Needed: 300 forearms a year for a palletizing robot, each a bridge of 1387 mm between two machined joints. The rear face, our datum, meets a Ø192 mm flange with twelve M10 threads, three on each side of a square at 82 mm from the axis, 24 mm apart. The front face meets a Ø152 wrist flange with eight holes for M10, two on each side at 62 mm from the axis, 36 mm apart. The wrist's axis lies 185 mm beyond the front face and loads the forearm there with up to 7.6 kN across. A Ø70 drive tube spins inside, straight along the axis, and both ends must line up with it. A cable, an air hose and a small air valve ride on top. An M10 drain plug in the side, near the front end, must let out whatever leaks into the forearm. Our mills can't take so long a part upright.

Weight here is carried by every drive behind it, so the forearm is aluminium. A356 casts well round a long core and is treated to T6.

It is a round tube of about Ø136. The bending moment falls from 12 kN m at the root, so the wall falls too, from 24 mm to 10 mm at 760 mm out. The stress is 58 MPa at the root and 53 MPa there. The bore leaves at least 8 mm round the spinning tube. Behind the wrist the outside swells to Ø174.

The casting is too long to stand on the mill for turned pilots. It is milled lying in V-blocks instead, and one jig drills and reams both ends. Two Ø10 dowels at each end centre and clock the neighbours. Flats milled behind the root flange seat the screws. Cast pads on top take the valve and the clips, with extra metal under the clips' threads.

The drain's 8.5 mm drill goes 45 mm deep, into the front bore. The usual hole for its thread, 24.5 mm deep, would end in solid metal, 17 mm short of that bore.

The part in build123d (millimetres):

```python
"""Forearm. The origin lies on the axis of the elbow behind it: the rear face is at x = 38, the forearm's axis at y = 145. +x points to the wrist, +y up."""

from collections import namedtuple
from functools import cache
from math import cos, radians, sin, tan
from build123d import *

FOREARM_L, FOREARM_UP = 1610, 145  # the wrist's axis from the elbow's, along and across the forearm
DRAFT = 1.5
CAST_BREAK = 1.5  # what facing leaves of a cast-in chamfer
PITCH = {3: 0.5, 4: 0.7, 5: 0.8, 6: 1, 8: 1.25, 10: 1.5, 12: 1.75, 16: 2, 20: 2.5}
CLEAR = {3: 3.4, 4: 4.5, 5: 5.5, 6: 6.6, 8: 9, 10: 11, 12: 13.5, 16: 17.5, 20: 24}
Holes = namedtuple("Holes", "plane spots d depth tapped drilled", defaults=[False, 0])  # into the plane, against its normal; drilled: a way beyond the thread
CENTRE = [(0, 0)]
WAYS = {"+X": (1, 0, 0), "-X": (-1, 0, 0), "+Y": (0, 1, 0), "-Y": (0, -1, 0), "+Z": (0, 0, 1), "-Z": (0, 0, -1)}


def facing(way, x=0, y=0, z=0):
    """The plane through a point that looks that way; its x is the piece's X, or Y on an end face."""
    return Plane((x, y, z), x_dir=WAYS["+Y" if "X" in way else "+X"], z_dir=WAYS[way])


def polar(radius, angle):
    return radius * cos(radians(angle)), radius * sin(radians(angle))


def circle_of(d, count, first=0):
    return [polar(d / 2, first + 360 * k / count) for k in range(count)]


def grid(xs, ys):
    return [(x, y) for x in xs for y in ys]


def both(*sizes):
    return [side * size for size in sizes for side in (-1, 1)]


def four_sides(out, along):
    return grid(both(out), along) + grid(along, both(out))


def mirrored(spots):
    """The pattern as the mating face sees it."""
    return [(x, -y) for x, y in spots]


DOWEL_D, DOWEL_L = 10, 30  # ISO 2338
ROOT_X = 38
ROOT_D = 192
ROOT_T = 22
ROOT_FLAT, LAND_R, ROOT_BOLTS = 68, 4, four_sides(82, (-24, 0, 24))
ROOT_DOWELS, CUFF_DOWELS = circle_of(160, 2, 45), circle_of(124, 2, 45)  # they centre and clock the forearm, which is too long to stand on the mill for pilots
NECK_L = 185
CUFF_D = 152
CUFF_X = FOREARM_L - NECK_L
CUFF_BOLTS = four_sides(62, both(18))
FLAT_W = 19.05
FOREARM_ROWS = [(50, 0, 68, 24), (170, 0, 67, 22), (320, 0, 68, 19), (480, 1, 68, 16), (640, 2, 68, 13), (800, 3, 68, 10), (930, 4, 67, 10), (1030, 5, 65, 10),
                (1100, 9, 65, 10), (1155, 18, 72, 10), (1210, 29, 82, 10), (1270, 34, 87, 10), (1335, 33, 87, 10), (1378, 22, 80, 10), (1412, 3, 68, 10)]
CUFF_BORE, PAD_STOCK, PAD_EDGE = 86, 2, 4
FOREARM_CLIPS = [facing("+Y", x, FOREARM_UP + up) for x, up in ((345, 71), (680, 72), (1010, 72), (1320, 123))]
FOREARM_PADS = [facing("+Y", 490, FOREARM_UP + 72), facing("-Y", 1195, FOREARM_UP - 58)]
VALVE_PAD = facing("+Y", 1165, FOREARM_UP + 104)
VALVE_TAPS = Holes(VALVE_PAD, grid(both(14), [0]), 4, 9, True)
DRAIN = facing("+Z", 1380, FOREARM_UP + 12, 83)
TOOL_LOOM_D = 16


def clip_hole(plane, bundle):
    """The tapped hole of a cable clip whose cable runs along the plane's x."""
    return Holes(plane, [(0, bundle / 2 + 9)], 6, 10, True)


def outline(points, plane=Plane.XY):
    """A sketch through corners (x, y), or (x, y, radius) where they are rounded."""
    with BuildSketch(plane) as sketch:
        Polygon(*[p[:2] for p in points], align=None)
        for x, y, radius in (p for p in points if len(p) == 3):
            fillet(sketch.vertices().sort_by_distance((x, y, 0))[0], radius)
    return sketch.sketch


def discs(plane, d, spots=CENTRE):
    with BuildSketch(plane) as sketch:
        with Locations(*spots):
            Circle(d / 2)
    return sketch.sketch


def spin(profile, plane=Plane.XY, mode=Mode.ADD):
    """Revolves corners (radius, height) about the plane's normal."""
    revolve(outline(profile, Plane(plane.origin, x_dir=plane.x_dir, z_dir=-plane.y_dir)), Axis(plane.origin, plane.z_dir), mode=mode)


def drill(*patterns):
    """Plain holes, or threads at their major diameter with the tap drill three pitches deeper."""
    for holes in patterns:
        extrude(discs(holes.plane, holes.d, holes.spots), -holes.depth, mode=Mode.SUBTRACT)
        if holes.tapped:
            extrude(discs(holes.plane, tap_drill(holes.d), holes.spots), -max(holes.depth + 3 * PITCH[holes.d], holes.drilled), mode=Mode.SUBTRACT)


def drill_to_point(*patterns):
    """Blind holes that end in the drill's cone."""
    for plane, spots, d, depth, *_ in patterns:
        for spot in spots:
            spin([(0, 0), (d / 2, 0), (d / 2, -depth), (0, -depth - 0.3 * d)], plane.shift_origin(plane.from_local_coords(spot)), Mode.SUBTRACT)


def tap_drill(d):
    return round(d - PITCH[d] + 0.01, 1)


def face_off(plane, d, height=12):
    """Takes the machining stock off a round face."""
    extrude(discs(plane, d), height, mode=Mode.SUBTRACT)


def cast_corner(radius, stock):
    """Two corners of a flange's profile: a chamfer that runs from the stock on its face to below the finished face."""
    return [(radius - stock - CAST_BREAK, stock), (radius, -CAST_BREAK)]


def lean(height):
    return abs(height) * tan(radians(DRAFT))


def boss(plane, d, depth, spots=CENTRE, slope=6, edge=2):
    """Cast pads whose tops lie in the plane."""
    for spot in spots:
        spin([(0, 0), (d / 2, 0, edge), (d / 2 + depth / slope, -depth), (0, -depth)], plane.shift_origin(plane.from_local_coords(spot)))


def blend(casting, radius=2):
    """Rounds the corner where the last feature meets the rest."""
    fillet(casting.edges(Select.NEW), radius)


def ridge(plane, half):
    """Leaves stock on an end face that is drafted both ways along the plane's x."""
    roof = [(-half, 2), (0, 2 + lean(half)), (half, 2), (half, 12), (-half, 12)]
    extrude(outline(roof, Plane(plane.origin, x_dir=plane.x_dir, z_dir=-plane.y_dir)), half, both=True, mode=Mode.SUBTRACT)


def bolt_flats(plane, flat, radius=0):
    """Four milled lands behind a flange, for its screw heads."""
    floor = [(x, flat, radius) if radius else (x, flat) for x in (0, FLAT_W)]
    for along in both(plane.x_dir, plane.y_dir):
        extrude(outline([*floor, (FLAT_W, 2 * flat), (0, 2 * flat)], Plane(plane.origin, x_dir=plane.z_dir, z_dir=along)), 2 * flat, both=True, mode=Mode.SUBTRACT)


CASING_FACE = facing("+X", ROOT_X, FOREARM_UP)
ROOT_FACE, CUFF_FACE = facing("-X", ROOT_X, FOREARM_UP), facing("+X", CUFF_X, FOREARM_UP)
ROOT_HOLES, CUFF_TAPS = Holes(ROOT_FACE, ROOT_BOLTS, CLEAR[10], ROOT_T), Holes(CUFF_FACE, CUFF_BOLTS, 10, 21, True)
FOREARM_DOWELS = [Holes(face, spots, DOWEL_D, DOWEL_L / 2) for face, spots in ((ROOT_FACE, mirrored(ROOT_DOWELS)), (CUFF_FACE, CUFF_DOWELS))]
DRAIN_TAP = Holes(DRAIN, CENTRE, 10, 20, True, 45)  # drilled on into the front bore


@cache
def forearm_outside():
    with BuildPart() as forearm:
        loft([discs(facing("+X", x, FOREARM_UP + rise), 2 * radius) for x, rise, radius, _ in FOREARM_ROWS])
        behind = [(r, -ROOT_T - z) for r, z in reversed(cast_corner(ROOT_D / 2, 2))]
        spin([(0, 6), *cast_corner(ROOT_D / 2, 6), *behind, (72, -ROOT_T - 8, 10), (62, -ROOT_T - 30), (0, -ROOT_T - 30)], ROOT_FACE)
        blend(forearm, 8)
        ridge(Plane(ROOT_FACE.origin, x_dir=WAYS["+Z"], z_dir=ROOT_FACE.z_dir), ROOT_D / 2 + 1)
        spin([(0, 4), *cast_corner(CUFF_D / 2, 2), (CUFF_D / 2, -28, 5), (46, -46), (0, -46)], CUFF_FACE)
        for plane in FOREARM_CLIPS:
            boss(plane.offset(PAD_STOCK), 34, 18, [(0, 8)], edge=PAD_EDGE)
            blend(forearm)
        for plane in FOREARM_PADS:
            boss(plane, 30, 12)
            blend(forearm)
        boss(VALVE_PAD.offset(PAD_STOCK), 50, 34, edge=PAD_EDGE)
        blend(forearm, 5)
        boss(DRAIN, 26, 14)
        blend(forearm, 3)
    return forearm.part


@cache
def forearm_core():
    with BuildPart() as core:
        rows = [(-20, *FOREARM_ROWS[0][1:]), *FOREARM_ROWS[1:-2], (1370, 20, 76, 10)]
        loft([discs(facing("+X", x, FOREARM_UP + rise), 2 * (radius - wall)) for x, rise, radius, wall in rows])
        spin([(0, -70), (CUFF_BORE / 2, -70), (CUFF_BORE / 2, 55), (0, 57)], CUFF_FACE)
        for plane in FOREARM_CLIPS:  # metal under the clips' threads
            spin([(0, -20), (9, -20, 3), (16, 0), (0, 0)], plane.shift_origin(plane.from_local_coords(clip_hole(plane, TOOL_LOOM_D).spots[0])), Mode.SUBTRACT)
    return core.part


with BuildPart() as forearm:
    add(forearm_outside())
    add(forearm_core(), mode=Mode.SUBTRACT)
    face_off(ROOT_FACE, ROOT_D + 10)
    face_off(CUFF_FACE, CUFF_D + 10)
    bolt_flats(CASING_FACE.offset(ROOT_T), ROOT_FLAT, LAND_R)
    for plane in FOREARM_CLIPS:
        extrude(discs(plane, 44, [(0, 8)]), 4, mode=Mode.SUBTRACT)
    face_off(VALVE_PAD, 72)
    drill_to_point(*FOREARM_DOWELS)
    drill(ROOT_HOLES, CUFF_TAPS, VALVE_TAPS, DRAIN_TAP, *[clip_hole(plane, TOOL_LOOM_D) for plane in FOREARM_CLIPS])

result = forearm.part
```
